The deck is the upper tie of a six-armed drone's hub. It joins the arms' inner ends and carries the 30 kg of fuel. Datum: hub axis, x aft, y to the right, in mm.

- Spokes at 30° and every 60°: each ends in a block 84 wide with four M8 threads, at radius 226 and 250, ±34 across. Each block pushes or pulls with up to 14 kN.
- Clamps on the spokes at 30, 150, 210 and 330°: M5, radius 500, ±37 across.
- Tank pillars, M6: (±380, ±170). Tank sumps, 76 wide, hang through at (±450, ±130).
- Avionics pillars, M4: x = −220 and 60, y = ±48.
- Circuit board, M3: x = −195.5, −120 and −44.5, y = ±35.5.
- Canopy thumb screws, M4: (0, ±297).
- Central lead grommet: 44 hole.
- Room inside the canopy: 1,035 × 615.
- Rain and petrol. 40 a year.

One flat sheet can carry the arms' forces from block to block and hold everything else. At a block, 84 mm of width less two 9 mm holes leaves 66 mm. In 6 mm sheet, 14 kN gives 35 MPa there, which 6061-T6 takes easily because nothing is welded to it.

Stress alone would allow 3 mm, at 71 MPa, but buckling sets the thickness. When the rotors lift, all six blocks push inward at once: 84 kN round the 452 mm circle of the inner M8 screws, or 59 N/mm. A 3 mm disc of that size buckles at 50 N/mm with its rim clamped and at 14 N/mm with its rim free to tilt, and this one lies between the two, so it would buckle. The deck is therefore 6 mm thick, which bears 115 N/mm even with a free rim. It weighs 7.8 kg, 3.9 kg more than at 3 mm.

The designers of the neighbouring parts are asked to set all that stands on the deck 3 mm higher than on a 3 mm sheet. They are also asked for screws to suit: M8 × 20 at the blocks, M6 × 20 at the tank pillars, and M4 × 12 at the avionics pillars and the canopy. The lead grommet must be one for 6 mm sheet.

The outline is 1,027 × 607 mm with rounded corners, 4 mm inside the canopy all round. It is laser-cut, so the many holes cost little, and anodised against wet and petrol.

Sixteen round windows of 104 mm are cut. Four let the sumps hang through with room for the tank to move. The other twelve save about 1.7 kg.

The thumb screws get pressed-in steel nuts, because they are undone often and would wear out a thread in aluminium. The circuit board gets pressed-in standoffs 12 mm long, which hold it 6 mm clear of the deck. Their 5.4 and 4.2 mm seats are drilled for a true fit.

The model, in FreeCAD:

```python
"""Deck."""

import FreeCAD as App
import Part
from FreeCAD import Vector

ARM_ANGLES = (30, 90, 150, 210, 270, 330)
CLEAR = {3: 3.4, 4: 4.5, 5: 5.5, 6: 6.6, 8: 9}  # ISO 273 clearance holes
CLAMP_BOLT = 37
DECK_CLAMP_R = 500
ROOT_R = 238
ROOT_SCREW = (12, 34)
PLATE_T = 6  # 3 would buckle when the rotors lift and all six arms push inward
DECK_WINDOW = 104
SUMP_X, SUMP_Y = 450, 130  # the tank's four sumps hang through windows of the deck
DECK_WINDOWS = [(sx * x, sy * y) for x, y in ((130, 222), (285, 222), (315, 68), (SUMP_X, SUMP_Y)) for sx in (-1, 1) for sy in (-1, 1)]
PLATE_WAY = 44
CANOPY_L = 1040
CANOPY_W = 620
CANOPY_CORNER = 45
CANOPY_WALL = 2.5
LATCH_Y = 297
LATCHES = [(0, -LATCH_Y), (0, LATCH_Y)]
CLINCH_HOLE, STANDOFF_HOLE = {4: 5.4, 6: 8.7}, 4.2  # self-clinching nuts and M3 standoffs
WELL_SPOTS = [(sx * 380, sy * 170) for sx in (-1, 1) for sy in (-1, 1)]
BAY_X = -80
BOARD_L = 160
BOARD_W = 80
BOARD_X = -120
BOARD_HOLE = 4.5
DAMPER_SPOTS = [(BAY_X + sx * 140, sy * 48) for sx in (-1, 1) for sy in (-1, 1)]
SIGNS = (-1, 1)


def corners(x, y):
    return [(sx * x, sy * y) for sx in SIGNS for sy in SIGNS]


def brick(xs, ys, zs, radius):
    """A box between two values on each axis, its upright edges rounded."""
    solid = Part.makeBox(xs[1] - xs[0], ys[1] - ys[0], zs[1] - zs[0], Vector(xs[0], ys[0], zs[0]))
    upright = [e for e in solid.Edges if e.BoundBox.ZLength > (zs[1] - zs[0]) / 2]
    return solid.makeFillet(radius, upright)


def span(size, middle=0):
    return middle - size / 2, middle + size / 2


CORNER_ANGLES = [a for a in ARM_ANGLES if a % 90]


def round_the_hub(spots, angles):
    turned = [App.Rotation(Vector(0, 0, 1), a).multVec(Vector(x, y, 0)) for a in angles for x, y in spots]
    return [(p.x, p.y) for p in turned]


CLAMP_BOLTS = round_the_hub([(DECK_CLAMP_R, side * CLAMP_BOLT) for side in SIGNS], CORNER_ANGLES)
ROOT_SCREWS = round_the_hub([(ROOT_R + x, y) for x, y in corners(*ROOT_SCREW)], ARM_ANGLES)
BOARD_HOLES = [(k * (BOARD_L / 2 - BOARD_HOLE), side * (BOARD_W / 2 - BOARD_HOLE)) for k in (-1, 0, 1) for side in SIGNS]

room = 2 * CANOPY_WALL + 8
deck = brick(span(CANOPY_L - room), span(CANOPY_W - room), (0, PLATE_T), CANOPY_CORNER - room / 2)
holes = []
for spots, d in (
    (DECK_WINDOWS, DECK_WINDOW),
    (ROOT_SCREWS, CLEAR[8]),
    (CLAMP_BOLTS, CLEAR[5]),
    (WELL_SPOTS, CLEAR[6]),
    (DAMPER_SPOTS, CLEAR[4]),
    ([(0, 0)], PLATE_WAY),
    (LATCHES, CLINCH_HOLE[4]),
    ([(BOARD_X + x, y) for x, y in BOARD_HOLES], STANDOFF_HOLE),
):
    holes += [Part.makeCylinder(d / 2, PLATE_T + 2, Vector(x, y, -1)) for x, y in spots]

result = deck.cut(holes)
Part.show(result)
```
